- Leads the drive of a rodless cylinder round its barrel, so that the load hangs on the side away from the carrier.
- Heights are from the barrel's axis, widths from its middle plane.
- Carrier: flat top at height 31, 33 wide, with four M5 threads on 65 x 25, 8 deep.
- Barrel and end caps, to be cleared all along: 20.5 to each side and 21.5 below.
- At the end of travel a cap begins 78 from the carrier's middle, with an air fitting on its front.
- Load plate below: M5 on 65 x 25, in line with the carrier's pattern.
- Load 300 N, roll 1.5 N m, thrust up to 340 N at 3 m/s.
- All within 85 x 85 across, cylinder included.
- -10 to +80 °C; 2,000 a year.

A channel open at the rear slips over carrier and barrel from the front. Its section is constant, so it is extruded in 6063-T6, then drilled and tapped. Bending it from plate would leave the two flanges less parallel.

The load hangs 30.5 mm from the middle of the front wall. With the roll moment added, that wall takes 300 x 30.5 + 1,500 = 10,650 N mm. Walls 6 mm thick and 117 long, less two M5 holes, see about 17 MPa. The same 6 mm gives the M5 threads their depth. Inner corners have 3 mm radii, outer ones 8.

The front wall clears the caps by 7 mm and the lower flange clears the barrel by 3.5 mm. At the end of travel the bracket stops 19.5 mm short of the cap, so it can't strike the air fitting.

Four 5.5 mm holes on top take the carrier's screws. The pattern is tapped below for the load, and once more in the front wall.

CAD program (FreeCAD, mm):

```python
"""Inversion bracket."""

import FreeCAD as App
import Part
from FreeCAD import Vector
import math

M5 = 5
M5_CLEAR = 5.5
CARRIER_WIDTH = 33
CARRIER_TOP = 31
LOAD_X = 65
LOAD_Y = 25
LOAD_HOLES = [(x * LOAD_X / 2, y * LOAD_Y / 2) for x in (-1, 1) for y in (-1, 1)]
BRACKET_LENGTH, BRACKET_WALL, BRACKET_FRONT, BRACKET_UNDER, BRACKET_CORNER = 117, 6, -33.5, -31, 8
BRACKET_TOP = CARRIER_TOP + BRACKET_WALL
BRACKET_MIDDLE = (BRACKET_TOP + BRACKET_UNDER) / 2


def outline(corners):
    """A face through square corners (y, z, radius)."""
    points = [Vector(0, y, z) for y, z, radius in corners]
    arcs = []
    for i, (y, z, radius) in enumerate(corners):
        corner = points[i]
        before = (points[i - 1] - corner).normalize() * radius
        after = (points[(i + 1) % len(points)] - corner).normalize() * radius
        middle = corner + (before + after) * (1 - math.sqrt(0.5))
        arcs.append((corner + before, middle, corner + after))
    edges = []
    for i, arc in enumerate(arcs):
        edges.append(Part.LineSegment(arcs[i - 1][2], arc[0]).toShape())
        edges.append(Part.Arc(*arc).toShape())
    return Part.Face(Part.Wire(edges))


def profile(section, length):
    """A length of a (y, z) section along x, about its middle."""
    return section.translated(Vector(-length / 2, 0, 0)).extrude(Vector(length, 0, 0))


def hole(diameter, point, way):
    """A cutter through the wall whose outer face, at this point, looks this way."""
    return Part.makeCylinder(diameter / 2, BRACKET_WALL + 2, point + way, -way)


def bracket_section():
    back, web, low = CARRIER_WIDTH / 2, BRACKET_FRONT + BRACKET_WALL, BRACKET_UNDER + BRACKET_WALL
    return outline([(back, BRACKET_TOP, 0.5), (BRACKET_FRONT, BRACKET_TOP, BRACKET_CORNER), (BRACKET_FRONT, BRACKET_UNDER, BRACKET_CORNER), (back, BRACKET_UNDER, 0.5),
                    (back, low, 0.5), (web, low, 3), (web, CARRIER_TOP, 3), (back, CARRIER_TOP, 0.5)])


holes = []
for x, y in LOAD_HOLES:
    holes.append(hole(M5_CLEAR, Vector(x, y, BRACKET_TOP), Vector(0, 0, 1)))
    holes.append(hole(M5, Vector(x, BRACKET_FRONT, BRACKET_MIDDLE + y), Vector(0, -1, 0)))
    holes.append(hole(M5, Vector(x, y, BRACKET_UNDER), Vector(0, 0, -1)))  # the carrier's pattern again, below the barrel, for the load plate

bracket = profile(bracket_section(), BRACKET_LENGTH).cut(holes)

result = bracket
Part.show(result)
```
